On the tube of an angiography stand, the collimator points at the patient and needs a smooth cover. Distances are along the beam from the isocentre.

- The cover stands on the tube cover's flat face at 690 mm, round an opening 214 mm square.
- Inside are the collimator, 180 mm square, and a dose meter, 176 mm square, that ends at 475 mm. Leads pass beside them.
- The beam, up to 124 × 165 mm either way round, must pass through no cover material. A thin tinted pane, 186 mm square, closes the opening from inside, and a frame of 188 × 202 mm goes on outside.
- A foil on the inner walls senses hands through the cover.
- The cover may come no nearer to the patient than 440 mm.
- Wiped with disinfectant; flame-retardant; no sharp edges.
- 300 a year.

The sensing foil rules out metal. At 300 a year a deep box like this is vacuum-formed from flame-retardant ABS, on one plain tool. The box has about 0.26 m² of skin over a mouth of 0.06 m², so the sheet stretches a lot. Drawn from a frame 450 mm square it thins to about half: the 3 mm wall takes 6 mm sheet, and 3 mm sheet would leave only 1.5 mm. The hot sheet is blown into a bubble before the tool rises into it, so that it thins evenly.

The rim is 245 × 260 mm, so it stands outside the 214 mm opening. The walls lean in by 3° to release from the tool, and the end lies at 455 mm. There the box is still about 220 × 235 mm outside, which leaves 17 mm or more beside the collimator for foil and leads, and 17 mm in front of the dose meter.

A window of 170 × 170 mm is routed in the end and clears the beam either way round. The pane laps it by 8 mm on each side.

The end's edge has a radius of 16 mm. It is soft to touch, yet leaves a flat of about 190 × 205 mm, just enough for the outer frame.

CAD program (build123d, mm):

```python
"""Collimator cover."""

from math import acos, hypot, radians, sin, tan
from build123d import *

WALL = 3
DRAFT = 3
FORM_PLAY = 0.1
TOWER_SIZE, TOWER_Z, TOWER_EDGE, WINDOW = (245, 260), (455, 690), 16, (170, 170)  # the largest field is 124 x 165 here, either way round
LEAN = tan(radians(DRAFT))
X = Vector(1, 0, 0)
Z = Vector(0, 0, 1)
CUT = Mode.SUBTRACT


def both(size):
    return (-size, size)


XY = Plane.XY


def rounded(points, close=True):
    """The wire through corners, with an arc at each one that has a radius."""
    corners, runs, edges = [Vector(p[0], p[1]) for p in points], [], []
    for k, (point, corner) in enumerate(zip(points, corners)):
        if len(point) < 3:
            runs.append([corner])
            continue
        a, b = (corners[k - 1] - corner).normalized(), (corners[(k + 1) % len(corners)] - corner).normalized()
        half, r = acos(a.dot(b)) / 2, point[2]
        runs.append([corner + a * (r / tan(half)), corner + (a + b).normalized() * (r / sin(half) - r), corner + b * (r / tan(half))])
    for run, after in zip(runs, runs[1:] + [runs[0] if close else None]):
        if len(run) == 3:
            edges.append(Edge.make_three_point_arc(*run))
        if after and (after[0] - run[-1]).length > 1e-5:
            edges.append(Edge.make_line(run[-1], after[0]))
    return Wire(edges)


def outline(points, *holes):
    return Face(rounded(points), [rounded(hole) for hole in holes])


def box(us, vs, radius=None):
    return [(u, v, radius) if radius else (u, v) for u, v in ((us[0], vs[0]), (us[1], vs[0]), (us[1], vs[1]), (us[0], vs[1]))]


def prism(section, span, plane=XY, mode=Mode.ADD):
    """Extrudes a section, or a list of corners, over a span of a plane's normal."""
    face = outline(section) if isinstance(section, list) else section
    return extrude(plane.offset(span[0]) * face, span[1] - span[0], dir=plane.z_dir, mode=mode)


def tray(size, corner, edge, span, inset=0, past=0):
    """The drafted body of a formed tray, from its rim at span[0] to its floor at span[1]; past carries it on beyond the rim."""
    way, side = (1 if span[1] > span[0] else -1), past * LEAN - inset * hypot(1, LEAN)
    with BuildPart() as body:
        with BuildSketch(Plane((0, 0, span[0] - way * past), x_dir=X, z_dir=Z * way)):
            RectangleRounded(size[0] + 2 * side, size[1] + 2 * side, corner + side)
        extrude(amount=abs(span[1] - span[0]) + past - inset, taper=DRAFT)
        fillet(body.edges().group_by(Axis((0, 0, 0), Z * way))[-1], edge - inset)
    return body.part


def tower_body(inset=0, past=0):
    return tray(TOWER_SIZE, 45, TOWER_EDGE, (TOWER_Z[1] - FORM_PLAY, TOWER_Z[0]), inset, past)


with BuildPart() as cover:
    add(tower_body())
    add(tower_body(WALL, 1), mode=CUT)
    prism(box(both(WINDOW[0] / 2), both(WINDOW[1] / 2), 14), TOWER_Z, mode=CUT)

result = cover.part
```
